- Front housing of the hand console on a stair climber. It carries the controls and keeps out splashing water (IP54).
- Datum: middle of the cable end, on the console's back; u along, v across, w outward.
- Available width: 88 between two steel cheeks, which rise to w = 91 beside the joystick. A separate flat back closes it with a foam seal; the seal's outer face is at w = 4.3.
- Joystick: M22 neck at u = 32, lever 39 high, tilting 15° each way. It must not be pushed by a passing wall or strap.
- Display: module 64 × 22, window 57.4 × 15.4, at u = 132.
- Six rubber keys, 13 × 7, in a mat 1.5 thick at u = 60 to 112.
- Circuit board: 68 × 84, centred at u = 102, front face at w = 20.6; four screws, and four more for the back.
- Cable socket: M12, in the end wall.
- 300 a year, handled with gloves.

Openings, bosses and guards all belong in one watertight face. Injection moulding forms them together; folded sheet would need added posts and many seams. ABS takes knocks and self-tapping screws.

The shell is 84 mm wide with 3 mm walls and reaches w = 32. The side walls have 1° of draft from the rim, where the mould parts. Only the 12.3 mm socket hole in the end wall needs a slide.

Eight bosses end at w = 20.6, so the board seats on four and the back screws into the others. A 1.5 mm recess takes the key mat flush. Its six openings are 3 mm larger than the caps, which leaves each cap a flexible rubber web.

Two fins guard the joystick's sides, 36 mm high and 58 mm apart. The lever's knob swings out to about 18 mm from the middle, so it stays some 11 mm inside them. Its top stands 3 mm above them, at w = 71. A flat wall can't reach it there, as the cheeks on both sides rise 20 mm further, to w = 91. But a strap that sags between the cheeks meets the lever before the fins, so the shell as drawn misses this need. Fins 42 mm high, 3 mm above the lever, wouldn't help: a strap drawn from the cheeks down to the lever passes them at w = 71 + 20 × 31/44 = 85, 11 mm over their tops. The joystick's designer is therefore asked for a centre lock, which holds the lever upright until a ring under its knob is lifted, and locks again when the lever returns to centre. A strap can then lie on the lever but not tilt it. With the same neck, height and tilt, the locking joystick fits this shell. Until it is fitted, a strap can still push the lever. The fins thin toward the top to leave the mould.

The part in CadQuery (millimetres):

```python
"""Console shell."""

from math import sin, tan
import cadquery as cq

SIDES = -1, 1
CONSOLE_HALF = 42
CONSOLE_LENGTH = 168
CONSOLE_DEPTH = 32
CONSOLE_WALL = 3
DRAFT, INLET_D = 1, 12.3
CONSOLE_RIM = CONSOLE_WALL + 1.3
JOYSTICK_U, DISPLAY_U, KEYPAD_U, KEYPAD_THICK = 32, 132, (60, 112), 1.5
KEY_CAP = (13, 7)
KEY_WEB = 3
KEYS = [(s * v, u) for s in SIDES for v, u in ((20, 101), (18, 87), (16, 73))]
CONSOLE_POSTS = [(s * v, u) for s in SIDES for v, u in ((29, 53), (26, 151))]
KEY_BOARD_U = 102
KEY_BOARD_W = 19
BOARD_THICK = 1.6
BOARD_SEAT = KEY_BOARD_W + BOARD_THICK
SCREW_CORE = 2.4  # at its mouth
KEY_BOARD_HOLES = [(s * 30, u) for s in SIDES for u in (-37, 9)]


def outline(sheet, *points):
    """A closed wire on the workplane through (x, y) or (x, y, corner radius)."""
    spots = [cq.Vector(*p[:2]) for p in points]
    for k, (spot, p) in enumerate(zip(spots, points)):
        radius = p[2] if len(p) > 2 else 0
        back, on = (spots[k - 1] - spot).normalized(), (spots[(k + 1) % len(spots)] - spot).normalized()
        half = back.getAngle(on) / 2
        reach = radius / tan(half)
        start = spot + back * reach
        sheet = sheet.lineTo(start.x, start.y) if k else sheet.moveTo(start.x, start.y)
        if radius:
            middle = spot + (back + on).normalized() * (radius / sin(half) - radius)
            sheet = sheet.threePointArc(middle, spot + on * reach)
    return sheet.close()


def console_outline(inset=0):
    v, top = CONSOLE_HALF - inset, CONSOLE_LENGTH - inset
    half = [(v - 6, inset, 27 - inset), (v - 4, 52, 30), (v, 68, 30), (v, top - 11, 12 - inset)]
    rim = cq.Workplane("XY", origin=(0, 0, CONSOLE_RIM))
    return outline(rim, *half, (0, top + 1, 30), *[(-p[0], *p[1:]) for p in half[::-1]])


def keypad_outline(gap=0):
    low, high = KEYPAD_U[0] - gap, KEYPAD_U[1] + gap
    half = [(27 + gap, low, 3), (33 + gap, high, 3), (6 - gap, high, 2), (1.5, high - 14 + gap)]
    front = cq.Workplane("XY", origin=(0, 0, CONSOLE_DEPTH))
    return outline(front, *half, *[(-p[0], *p[1:]) for p in half[::-1]])


def key_outlines(grow=0):
    """The plans of the six caps, so much larger all round."""
    front = cq.Workplane("XY", origin=(0, 0, CONSOLE_DEPTH))
    return front.pushPoints(KEYS).slot2D(*(size + 2 * grow for size in KEY_CAP))


def console_hollow():
    hollow = console_outline(CONSOLE_WALL).extrude(CONSOLE_DEPTH - CONSOLE_WALL - CONSOLE_RIM, taper=DRAFT)
    return hollow.faces(">Z").edges().fillet(1)


def joystick_guard():
    low, top = -CONSOLE_WALL, 36
    side = outline(cq.Workplane("YZ"), (18, low), (54, low), (44, top, 10), (21, top, 10)).extrude(2, both=True)
    end = cq.Workplane("XZ").polyline([(-2, low), (2, low), (1.3, top), (-1.3, top)]).close().extrude(-60)
    return side.intersect(end)


wall, face, post = CONSOLE_WALL, CONSOLE_DEPTH, CONSOLE_DEPTH - CONSOLE_WALL - BOARD_SEAT
screws = CONSOLE_POSTS + [(v, KEY_BOARD_U + u) for v, u in KEY_BOARD_HOLES]
hollow, fin, openings = console_hollow(), joystick_guard(), key_outlines(KEY_WEB / 2)
front = cq.Workplane("XY", origin=(0, 0, face))
seat = cq.Workplane("XY", origin=(0, 0, BOARD_SEAT))

shell = console_outline().extrude(face - CONSOLE_RIM, taper=DRAFT)
shell = shell.faces(">Z").edges().fillet(2.5)
for s in SIDES:
    shell = shell.union(fin.translate((s * 31, 0, face)))
shell = shell.cut(hollow)
shell = shell.union(seat.pushPoints(screws).circle(6 / 2).extrude(post, taper=-DRAFT))
# cored for self-tapping screws, with half the usual draft
shell = shell.cut(seat.pushPoints(screws).circle(SCREW_CORE / 2).extrude(post, taper=DRAFT / 2))
shell = shell.cut(keypad_outline(0.3).extrude(-KEYPAD_THICK))
shell = shell.cut(openings.extrude(-wall))
shell = shell.cut(front.center(0, DISPLAY_U).rect(58, 16).extrude(-wall))
shell = shell.cut(front.center(0, JOYSTICK_U).circle(22.3 / 2).extrude(-wall))
shell = shell.cut(cq.Workplane("XZ", origin=(0, 0, face / 2)).circle(INLET_D / 2).extrude(-(wall + 1)))

result = shell
```
